Please design the keeper that holds down one pivot of a floating brush frame in a cleaning robot.

The frame swings by 7.5° on two round stubs, 6 mm in diameter. Each lies in a half-round groove, 3.1 mm in radius, on top of a chassis post, and the post's top is level with the stub's axis, our datum. Fore and aft of it, 8 mm away, the post has holes for 2.2 mm thread-forming screws. The stub offers 6.5 mm of length, from its free end to the frame's arm. Stub and post are ABS, and the frame's weight acts more than 30 mm aft of the stubs.

The frame must swing under its own weight, so friction has to stay low. The worst load comes when the owner peels off the brush guard: the frame is levered against the chassis, and one stub pushes up with about 30 N. Some dust gets in. Two per robot, 200,000 a year.

With 30 N upward between two screws 16 mm apart, this is a small beam. I make it 6 mm wide, which leaves 0.5 mm beside the frame's arm. Over the stub the arch is 1.9 mm thick. The moment is 30 × 16 / 4 = 120 N mm and the stress 120 / (6 × 1.9² / 6) = 33 MPa, about half of acetal's yield.

Acetal does little for the friction: the frame's weight rests in the post's groove, ABS on ABS, and the stub touches the cap only when it pushes up. At a coefficient of about 0.4 the friction has a lever of 0.4 × 3 = 1.2 mm, against more than 30 mm for the weight, so it takes less than 4% of the weight's moment. The cap's groove has a radius of 3.1 mm like the post's, so the stub has 0.1 mm of play all round and the frame can fall freely.

The feet are 2 mm thick and sit flat on the post, so tightening the screws can't pinch the stub. The cap is the same fore and aft and fits either side of the robot. It is injection moulded, with the groove formed by a core that runs out at both ends.

The part in build123d (millimetres):

```python
"""Pivot cap."""

from build123d import *

WALL = 2.0
DRAFT = 0.6
SMALL_CLEAR_R = 1.25
SIDES = (1, -1)  # fore, aft
STUB_R = 3
CAP_SCREW_DY = 8


def outline(*points):
    """A closed outline through (x, y) or (x, y, corner radius)."""
    area = sum(a[0] * b[1] - a[1] * b[0] for a, b in zip(points, points[1:] + points[:1]))
    face = Face(Wire.make_polygon([p[:2] for p in (points if area > 0 else points[::-1])]))
    for p in points:
        if len(p) > 2 and p[2]:
            face = face.fillet_2d(p[2], [face.vertices().sort_by_distance((*p[:2], 0))[0]])
    return face


def rect(x0, x1, y0, y1, r=0):
    return outline((x0, y0, r), (x1, y0, r), (x1, y1, r), (x0, y1, r))


def disc(x, y, r):
    return Face(Wire.make_circle(r, Plane((x, y, 0))))


def discs(places, r):
    return [disc(x, y, r) for x, y in places]


def prisms(sketches, z0, z1, draft=DRAFT):
    """Outlines that lie at z0, drawn to z1 and narrowing that way by the draft."""
    way, solids = 1 if z1 > z0 else -1, []
    for sketch in sketches if isinstance(sketches, (list, tuple)) else [sketches]:
        for face in sketch.faces():
            solid = Solid.extrude(face.moved(Pos(0, 0, z0)), (0, 0, z1 - z0))
            sides = [f for f in solid.faces() if f.bounding_box().size.Z > abs(z1 - z0) / 2]
            solids.append(solid.draft(sides, Plane((0, 0, z0), z_dir=(0, 0, way)), draft) if draft else solid)
    return solids


def prism(sketch, z0, z1, draft=DRAFT):
    return prisms(sketch, z0, z1, draft)[0]


def pad(sketches, z0, z1, draft=DRAFT):
    add(prisms(sketches, z0, z1, draft))


def pocket(sketches, z0, z1, draft=DRAFT):
    add(prisms(sketches, z0, z1, draft), mode=Mode.SUBTRACT)


def holes(places, r, z0, z1):
    pocket(discs(places, r), z0, z1, 0)


def rod(start, way, r, length):
    return Solid.make_cylinder(r, length, Plane(start, z_dir=way))


with BuildPart() as cap:
    pad(rect(-3, 3, -CAP_SCREW_DY - 3, CAP_SCREW_DY + 3, 2), 0, WALL, 0)
    add(rod((-3, 0, 0), (1, 0, 0), STUB_R + WALL, 6) & prism(rect(-3, 3, -9, 9), 0, 9, 1))
    add(rod((-4, 0, 0), (1, 0, 0), STUB_R + 0.1, 8), mode=Mode.SUBTRACT)
    holes([(0, s * CAP_SCREW_DY) for s in SIDES], SMALL_CLEAR_R, 0, WALL)

result = cap.part
```
